Under each rotor of our sprayer hangs a nozzle on a tube of 6061 aluminium, 16 mm outside and 13 inside. The tube's upper end is pushed into a soft silicone holder, so that the nozzle can give way when it hits a crop or a fence. I need the piece that closes this upper end and keeps the tube in the holder.

The tube is full of spray liquid at up to 6 bar, and no liquid may get past. The holder's bore is 15.4 mm across and blind; the tube stops 9 mm short of its floor. The holder can be stretched on once, wet with soap, and after that snags and vibration must not draw the tube out. The piece stays in the tube for good. Crop chemicals reach it inside and out. 8,000 a year.

Closing the tube for good at 6 bar calls for a weld, so the plug is 6061-T6 like the tube, turned from bar. The pressure pushes on it with 0.6 MPa x 133 mm² = 80 N, little for a seam right round the tube.

A shank 12.9 mm across and 4 mm long centres it in the 13 mm bore. The neck above has the tube's own 16 mm, which puts the seam on a flush edge and carries on the surface that the silicone grips.

Then comes the barb, 17.6 mm across in a 15.4 mm bore. Its back is square, so the rubber closes behind it and resists a pull. Its front tapers to 14 mm, under the bore's size, so it finds its way in. The head is 9 mm high and meets the holder's floor, which sets how deep the tube goes. Plug and tube are anodised together after welding.

The part in CadQuery (millimetres):

```python
"""Rod plug."""

import cadquery as cq

ROD_D = 16
ROD_WALL = 1.5
PLUG_SHANK, PLUG_NECK, PLUG_HEAD, BARB_D = 4, 4, 9, 17.6


def turned(profile):
    """A solid of revolution from (radius, place along the axis) corners."""
    return cq.Workplane("XZ").polyline(profile).close().revolve(360, (0, 0), (0, 1))


def plug_profile():
    """The shank, the neck that is welded to the rod, and the back of the barb."""
    r = ROD_D / 2 - ROD_WALL - 0.05
    return [(r - 0.5, -PLUG_SHANK), (r, 0.5 - PLUG_SHANK), (r, 0), (ROD_D / 2, 0), (ROD_D / 2, PLUG_NECK), (BARB_D / 2, PLUG_NECK), (BARB_D / 2, PLUG_NECK + 1)]


result = turned([(0, -PLUG_SHANK), *plug_profile(), (ROD_D / 2 - 1, PLUG_HEAD), (0, PLUG_HEAD)])
```
